This piece closes the round ABS housing of a toy car's small motor for good, so that a child cannot reach the soldered terminals. The housing's mouth is 29.5 mm outside and 27.0 mm inside, and the terminals end 2.9 mm below it, with thin leads bent over them. Outside, a toy figure's head may lean on the closure and fingers press it; the place is dry but near salt water, and 30,000 are needed a year.

It has to stay shut without screws that a child could undo, so I make it of ABS like the housing and weld it on ultrasonically.

It is a plain disc, 1.2 mm thick and 29.5 mm across, flush with the housing. A ring underneath, 26.8 mm across, drops into the 27.0 mm mouth and centres the disc before welding. The ring reaches 1.8 mm in. It is only about 1 mm thick and follows the wall, so the middle stays open and the leads keep the full 2.9 mm above the terminals.

The outer edge is rounded by 0.8 mm, because hands and the figure's head touch it. The mould parts on the weld face, which keeps that face flat beside its ridge, and a pin gate in the middle fills the disc evenly.

On a bare flat face the weld would take unevenly and could come open in a child's hands. So the weld face has a pointed ridge all round, 28.2 mm across, 0.3 mm high and 0.6 mm wide at its foot, which lands on the middle of the housing's rim and melts. While the ridge is still whole, the ring is already 1.5 mm in and centres the disc.

The model, in build123d:

```python
"""Motor cover. Welded ultrasonically on the housing's mouth, z = 0, where a spigot centres it; the ridge is drawn as moulded, before it melts."""

from math import radians, tan
from build123d import *

LEAD_IN = 0.3
HOUSING_D = 30
HOUSING_WALL = 1.6
HOUSING_DRAFT = 1
HOUSING_BORE = HOUSING_D - 2 * HOUSING_WALL + 0.2  # at its mouth
COVER_T, COVER_EDGE = 1.2, 0.8
COVER_SPIGOT, COVER_PLAY = 1.8, 0.1
COVER_RIDGE = 0.3  # height of the ridge that melts, and half the width of its foot
HOUSING_FRONT = 13
HOUSING_MOUTH = HOUSING_FRONT - COVER_T


def turned(points):
    """A solid about z from (radius, height) corners; a third number rounds that corner."""
    with BuildPart() as body:
        with BuildSketch(Plane.XZ) as section:
            Polygon(*[point[:2] for point in points], align=None)
            for r, z, *blend in points:
                if blend:
                    fillet(section.vertices().sort_by_distance((r, z, 0))[0], *blend)
        revolve(axis=Axis.Z)
    return body.part


r, spigot = HOUSING_D / 2 - 0.05 - HOUSING_MOUTH * tan(radians(HOUSING_DRAFT)), HOUSING_BORE / 2 - COVER_PLAY
ridge = (r + HOUSING_BORE / 2) / 2  # on the middle of the housing's rim
with BuildPart() as cover:
    add(turned([(0, COVER_T), (r, COVER_T, COVER_EDGE), (r, 0), (ridge + COVER_RIDGE, 0), (ridge, -COVER_RIDGE), (ridge - COVER_RIDGE, 0),
                (spigot, 0), (spigot, LEAD_IN - COVER_SPIGOT), (spigot - LEAD_IN, -COVER_SPIGOT),
                (spigot - 0.9, -COVER_SPIGOT), (spigot - 1, 0), (0, 0)]))

result = cover.part
```
